The load deck of an indoor cart needs its top surface. It lies on a frame of slotted aluminium profile, 600 mm wide and 760 mm long.

Origin in the frame's middle, y rearward. Side rails are centred at x ±285. Cross rails, 30 mm wide, are centred at y −365, −70, 140 and 365. All have 8.2 mm slots along their tops for M6 slot nuts. The front rail's slot must stay open for customers' fittings; two brackets behind that rail offer M6 holes at (±75, −335).

The load is 850 N on a carton 380 × 450 mm, anywhere ahead of y 187. Behind that stands an inverter with M4 threads in its base at (±55, 220) and (±55, 335). Its lead goes down through the deck at (0, 300). Wiped daily; 50 a year.

The rails carry the load, so the top can be a flat sheet. It is laser-cut from 2.66 mm 6061 and powder coated for wiping.

The widest gap between cross rails is 265 mm. The carton presses with 850 / (380 × 450) = 0.005 MPa. A strip across that gap is stressed to about 37 MPa and sags 3 mm. A 1.5 mm sheet would sag over five times as much.

The sheet is 600 mm wide and runs from y −361 to 380. Its front edge rests on the front rail but stops at the slot, which stays open. That lap is too narrow for screws, so two bolts go through the brackets behind it. Six more M6 holes lie over the side rails' slots.

Four 4.5 mm holes let screws reach the inverter from below. A 16 mm hole passes its lead.

The part in CadQuery (millimetres):

```python
"""Deck sheet."""

import cadquery as cq

CLEAR = {3: 3.4, 4: 4.5, 5: 5.5, 6: 6.6, 8: 9}
BAR = 30
HALF = BAR / 2
DECK_W = 600
DECK_L = 760
DECK_T, DECK_LAP = 2.66, 11
SIDE_U, END_Y = DECK_W / 2 - HALF, DECK_L / 2 - HALF
SHEET_SCREWS = [(s * SIDE_U, y) for s in (1, -1) for y in (HALF * 2 - END_Y, 10, 355)]
SHEET_BOLTS = [(s * 75, HALF * 2 - END_Y) for s in (1, -1)]
INVERTER_Y = 280
INVERTER_SCREWS = [(x, y) for x in (-55, 55) for y in (-60, 55)]
WIRE_WAY = (0, 20)


def moved(spots, by):
    return [(x + by[0], y + by[1]) for x, y in spots]


front = -DECK_L / 2 + BAR - DECK_LAP
sheet = (
    cq.Workplane("XY")
    .center(0, (DECK_L / 2 + front) / 2)
    .rect(DECK_W, DECK_L / 2 - front)
    .extrude(DECK_T)
    .edges("|Z")
    .fillet(3)
)


def holes(d, at):
    return cq.Workplane("XY").pushPoints(at).circle(d / 2).extrude(DECK_T)


result = (
    sheet
    .cut(holes(CLEAR[6], SHEET_SCREWS + SHEET_BOLTS))
    .cut(holes(CLEAR[4], moved(INVERTER_SCREWS, (0, INVERTER_Y))))
    .cut(holes(16, [(WIRE_WAY[0], INVERTER_Y + WIRE_WAY[1])]))
)
```
